A clamp knob drives through a slipping clutch. When the clamp is stuck, the user presses a pin in the knob, which locks knob and clutch rotor together. Design that pin.

Datum: the rotor's top face. The rotor has twelve holes, 3.6 mm across and 1.9 mm deep, on the pin's circle, 17 mm from the axis. Unpressed, the pin must clear the rotor. A bush with a 3.1 mm bore guides it from 0.8 to 4.8 mm. A return spring, 3.3 mm inside and 4.3 mm outside, stands on the bush and must be 7.7 mm long at rest. The knob's top wall runs from 13.5 to 16 mm, with a 3.2 mm hole; the pin must not come out through it. The space below that wall is 4.8 mm wide.

Allow for 1 N m on the knob, or 60 N across the pin. Fingers and ethanol touch it. Quantity 1,500 yearly.

Skin and ethanol suggest stainless steel. I turn the pin from 4.5 mm bar in 303, so the collar keeps the bar's own surface and only the two 3 mm ends are cut.

The collar is 1 mm thick. Its underside holds the spring at 7.7 mm, and its top stops against the knob's wall. It fits the 4.8 mm space and covers the 4.3 mm spring.

Below the collar the shank is 11.9 mm long and ends 0.6 mm above the rotor. A 2.5 mm press puts it 1.9 mm into a hole, down to its floor. The 60 N then acts about 1.75 mm below the bush and bends the shank to 60 x 1.75 / 2.65 = 40 MPa.

Above the collar, 8.4 mm of pin passes the wall and stands 5.9 mm proud, so 3.4 mm is still there when it is pressed. Both ends have 0.3 mm chamfers; the lower one helps it find a hole.

The part in OpenSCAD (millimetres):

```openscad
// Override pin. Its collar lies under the knob's top.
// z = 0 is the pin's lower end, at rest 0.6 mm above the rotor's top face.
// PIN_Z and COLLAR_Z are heights in the whole machine, where that face lies at 211.

$fn = 96;

PIN_D = 3;
PIN_Z = 211.6;
PIN_L = 21.3;
COLLAR_Z = 223.5;

PIN_COLLAR = [4.5, 1];
PIN_SHANK = COLLAR_Z - PIN_Z;

r = PIN_D / 2;
collar = PIN_COLLAR[0] / 2;
above = PIN_SHANK + PIN_COLLAR[1];

// A half section (r, z), revolved.
module turned(points) {
    rotate_extrude()
        polygon(points);
}

turned([
    [0, 0],
    [r - 0.3, 0],
    [r, 0.3],
    [r, PIN_SHANK],
    [collar, PIN_SHANK],
    [collar, above],
    [r, above],
    [r, PIN_L - 0.3],
    [r - 0.3, PIN_L],
    [0, PIN_L]
]);
```
